We need the front half of a robot's chest cover, 40 a year, painted white. Coordinates: x sideways from the middle, y back from the shoulder axis, z from the floor. The rear half meets it at y = 0.

It mounts on a plate whose front face is at y = −23, with 4.5 mm holes at x ±70, z 1096 and 1188. The arms turn about y = 0, z = 1186: a 54 mm shaft flange comes out on each side, and a rotating ring of 119 mm diameter starts at x = ±189. The arms' bearing housings, inside, end at x = ±178. A neck tube of 78 mm diameter rises in the middle. A tablet's arm, 40 wide × 56 high, passes forward at z = 1132. Two 44 mm speakers sit at x ±104, y −72, z 1145, with screw ears 28 mm above and below. Where this cover overlaps it, the belly cover reaches forward to y = −87 and sideways to x = ±184; its top edge runs from about z = 1060 in the middle to 1130 at x = ±180 and must be hidden. Guests may push with 60 N.

Mounts, speaker seats and shoulder faces all belong on the inside of one curved skin, so I print it in PA12, 3 mm thick, and fill and paint it.

The sides end flat at x = ±188, 1 mm short of the turning rings. Round each shoulder the wall is 8 mm thick, with a 58 mm opening that leaves the shaft flange 2 mm all round. The neck opening is 81 mm, 1.5 mm clear of the tube, and the skin flows up toward it.

Four 12 mm bosses reach back to the plate and take M4 heat-set inserts, so the screws go in from behind. The window for the tablet's arm is 42 × 58 mm: with 1 mm all round, pushes on the tablet bypass this cover.

Each speaker has a seat with 17 holes of 3.5 mm and two screw bosses. The lower edge follows the belly's, 10 mm lower, and hides it.

The model, in build123d:

```python
"""Chest front."""

import functools
import math
from bisect import bisect
from itertools import accumulate
from build123d import *

X, Y, Z = Vector(1, 0, 0), Vector(0, 1, 0), Vector(0, 0, 1)
SIDES = (1, -1)  # left, right
PILOT = {2.2: 1.7, 2.9: 2.3, 3.5: 2.7}  # for tapping screws


def grid(xs, ys, zs):
    return [Vector(x, y, z) for x in xs for y in ys for z in zs]


def pm(size, middle=0):
    return middle - size, middle + size


def circle(d, count, z, first=45):
    return [Vector(d / 2, 0, z).rotate(Axis.Z, first + 360 * k / count) for k in range(count)]


WALL = 3  # of every shell
SHOULDER_Z = 1186
CHEST = [(1040, -178, 178, -98, 71, (3, 3.1)), (1100, -195, 195, -99, 82, (3, 3.1)), (1160, -199, 199, -94, 87, (3, 2.8)), (1208, -198, 198, -79, 86, (3, 2.3)),
         (1238, -186, 186, -58, 72, (2.6, 2.2)), (1254, -140, 140, -32, 68, 2.1), (1265, -96, 96, -8, 64, 2), (1274, -62, 62, 14, 60, 2)]
CREASE = [(-220, 1152), (-130, 1076, 200), (0, 1044, 250), (130, 1076, 200), (220, 1152), (220, 1000), (-220, 1000)]  # front view
SEAT_X, SEAT_D, SEAT_T, SEAT_BORE = 188, 118, 8, 58
NECK_D = 78
NECK_BLEND = [(1228, -130, 130, -61, 58, 2), (1246, -100, 100, -53, 58, 2), (1258, -68, 68, -48, 57, 2), (1268, -50, 50, -45, 52, 2), (1280, -45, 45, -44, 46, 2)]  # the chest flows up into the neck
TOP_Z = 1216
SHEET_T = 3
CHEST_SCREWS = grid(pm(70), [-20 - SHEET_T], (1096, 1188))
STEM, STEM_Z = (40, 56), 1132
SPEAKERS, SPEAKER_D, SPEAKER_EARS = grid(pm(104), [-72], [1145]), 44, 28


def section(z, x0, x1, y0, y1, n0, n1):
    """A closed outline at height z. n0 and n1 say how full its y0 and y1 sides are: 2 is an ellipse, 6 nearly square."""
    x, y, fine = (x0 + x1) / 2, (y0 + y1) / 2, []
    for k in range(721):
        s, c = math.sin(k * math.pi / 360), math.cos(k * math.pi / 360)
        n = n1 if c > 0 else n0
        r = (abs(s) ** n + abs(c) ** n) ** (-1 / n)
        fine.append((x - (x1 - x) * r * s, y + (y1 - y) * r * c))
    run = [0, *accumulate(math.dist(a, b) for a, b in zip(fine, fine[1:]))]
    points = []
    for k in range(28):
        s = run[-1] * k / 28
        i = bisect(run, s) - 1
        t = (s - run[i]) / (run[i + 1] - run[i])
        points.append(Vector(*(a + (b - a) * t for a, b in zip(fine[i], fine[i + 1])), z))
    return Wire([Edge.make_spline(points, periodic=True, parameters=list(range(29)))])


def rounded(first, second, depth, how):
    """Rows that close an end over depth: as a "dome", or "flat" with an edge of that radius."""
    out = []
    for f in (0.15, 0.4, 0.6, 0.8, 0.93, 1):
        t = depth * (1 - math.sqrt((1 - f * f) / (1 - 0.15 ** 2))) / (second[0] - first[0])
        z, x0, x1, y0, y1, *full = (a + (b - a) * t for a, b in zip(first, second))
        dx, dy = ((x1 - x0) / 2 * (1 - f), (y1 - y0) / 2 * (1 - f)) if how == "dome" else (abs(depth) * (1 - f),) * 2
        out.append((z, x0 + dx, x1 - dx, y0 + dy, y1 - dy, *full))
    return out


def even(rows):
    """Rows at even steps, on smooth curves that follow the given ones."""
    steps = [math.hypot(b[0] - a[0], max(abs(v - u) for u, v in zip(a[1:5], b[1:5]))) for a, b in zip(rows, rows[1:])]
    rates = [[(v - u) / h for u, v in zip(a, b)] for a, b, h in zip(rows, rows[1:], steps)]
    slopes = [rates[0], *([2 * p * q / (p + q) if p * q > 0 else 0 for p, q in zip(a, b)] for a, b in zip(rates, rates[1:])), rates[-1]]
    out, count = [], min(4 * len(rows) - 5, 22)
    for i in range(count):
        s, k = i * sum(steps) / (count - 1), 0
        while k < len(steps) - 1 and s > steps[k]:
            s, k = s - steps[k], k + 1
        t, h = s / steps[k], steps[k]
        out.append([(1 + 2 * t) * (1 - t) ** 2 * a + t * (1 - t) ** 2 * h * p + t * t * (3 - 2 * t) * b + t * t * (t - 1) * h * q
                    for a, b, p, q in zip(rows[k], rows[k + 1], slopes[k], slopes[k + 1])])
    return [out[0], *([(a + 2 * b + c) / 4 for a, b, c in zip(*three)] for three in zip(out, out[1:], out[2:])), out[-1]]


def sculpt(rows, wall=0, start=None, end=None, at=Plane.XY):
    """A smooth solid through rows (z, x0, x1, y0, y1, n). start, end: (depth, "dome" or "flat") closes that end.
    With wall: the room inside, which runs past an open end."""
    rows = [(*r[:5], *(r[5] if isinstance(r[5], tuple) else (r[5], r[5]))) for r in rows]
    near = [(rows[max(k - 1, 0)], rows[min(k + 1, len(rows) - 1)]) for k in range(len(rows))]
    rows = [(r[0], *(r[i] + wall * math.hypot(1, (b[i] - a[i]) / (b[0] - a[0])) * (1 if i % 2 else -1) for i in range(1, 5)), *r[5:]) for r, (a, b) in zip(rows, near)]
    for way, how in ((1, start), (-1, end)):
        first, *rest = rows[::way]
        first = (first[0] + way * (wall if how else -bool(wall)), *first[1:])
        rows = ((rounded(first, rest[0], way * max(how[0] - wall, 2), how[1]) if how else [first]) + rest)[::way]
    return Solid.make_loft([at * section(*r) for r in even(rows)])


def through(points, y0, y1):
    """A prism along y over a front view (x, z)."""
    return Solid.extrude(Plane.XZ.offset(-y0) * polygon(points), (0, y1 - y0, 0))


def polygon(points):
    """A face with corners (u, v) or (u, v, radius)."""
    edges, ends = [], []
    for before, corner, after in zip(points[-1:] + points[:-1], points, points[1:] + points[:1]):
        p = Vector(*corner[:2])
        if len(corner) == 2:
            ends.append((p, p))
            continue
        a, b = (Vector(*before[:2]) - p).normalized(), (Vector(*after[:2]) - p).normalized()
        half = math.radians(a.get_angle(b)) / 2
        ends.append((p + a * corner[2] / math.tan(half), p + b * corner[2] / math.tan(half)))
        edges.append(Edge.make_three_point_arc(ends[-1][0], p + (a + b).normalized() * corner[2] * (1 / math.sin(half) - 1), ends[-1][1]))
    edges += [Edge.make_line(a[1], b[0]) for a, b in zip(ends, ends[1:] + ends[:1]) if (a[1] - b[0]).length > 1e-6]
    face = Face(Wire(edges))
    return face if face.normal_at().Z > 0 else -face


def slab(xs, ys, zs):
    return Solid.make_box(xs[1] - xs[0], ys[1] - ys[0], zs[1] - zs[0], Plane((xs[0], ys[0], zs[0])))


def rod(point, way, d, length):
    return Solid.make_cylinder(d / 2, length, Plane(point, z_dir=way))


def cut(*solids):
    add(list(solids), mode=Mode.SUBTRACT)


def bosses(points, way, d, length, within=None):
    solids = [rod(p, way, d, length) for p in points]
    add([s & within for s in solids] if within else solids)


def drill(points, way, d, depth):
    cut(*[rod(p, way, d, depth) for p in points])


def insert_holes(points, way, d):
    """For heat-set inserts 6 long, with room for the screw's tip."""
    drill(points, way, d + 1, 6)
    drill(points, way, d + 0.3, 10)


@functools.cache
def chest(wall=0):
    return sculpt(CHEST, wall, end=(3, "flat"))


@functools.cache
def chest_shell():
    with BuildPart() as shell:
        add([chest(), sculpt(NECK_BLEND)])
        add([rod((s * SEAT_X, 0, SHOULDER_Z), -X * s, SEAT_D, 16) for s in SIDES])
        add(slab(pm(SEAT_X), pm(150), (1000, 1300)), mode=Mode.INTERSECT)
        cut(chest(WALL) & (slab(pm(SEAT_X - SEAT_T), pm(150), (1000, 1300)) + slab(pm(SEAT_X - WALL), pm(150), (1000, SHOULDER_Z - SEAT_D / 2 + 8))))
        cut(through(CREASE, -150, 150))
        drill([(-SEAT_X, 0, SHOULDER_Z)], X, SEAT_BORE, 2 * SEAT_X)
        drill([(0, 0, TOP_Z)], Z, NECK_D + 3, 80)
    return shell.part


within = chest(WALL / 2)
with BuildPart() as front:
    add(chest_shell() & slab(pm(200), (-150, 0), (1000, 1300)))
    bosses(CHEST_SCREWS, -Y, 12, 90, within)
    insert_holes(CHEST_SCREWS, -Y, 4)
    ears = [p + Z * dz for p in SPEAKERS for dz in pm(SPEAKER_EARS)]
    bosses(SPEAKERS, -Y, SPEAKER_D + 2, 30, within)  # speakers play from behind the tablet
    bosses(ears, -Y, 11, 30, within)
    cut(*[rod(p, -Y, SPEAKER_D - 4, 30) & chest(WALL) for p in SPEAKERS])
    drill([p + Vector(q.X, 0, q.Y) for p in SPEAKERS for q in [Vector()] + circle(13, 6, 0) + circle(26, 10, 0)], -Y, 3.5, 40)
    drill(ears, -Y, PILOT[2.9], 8)
    cut(slab(pm(STEM[0] / 2 + 1), (-120, -60), pm(STEM[1] / 2 + 1, STEM_Z)))

result = front.part
```
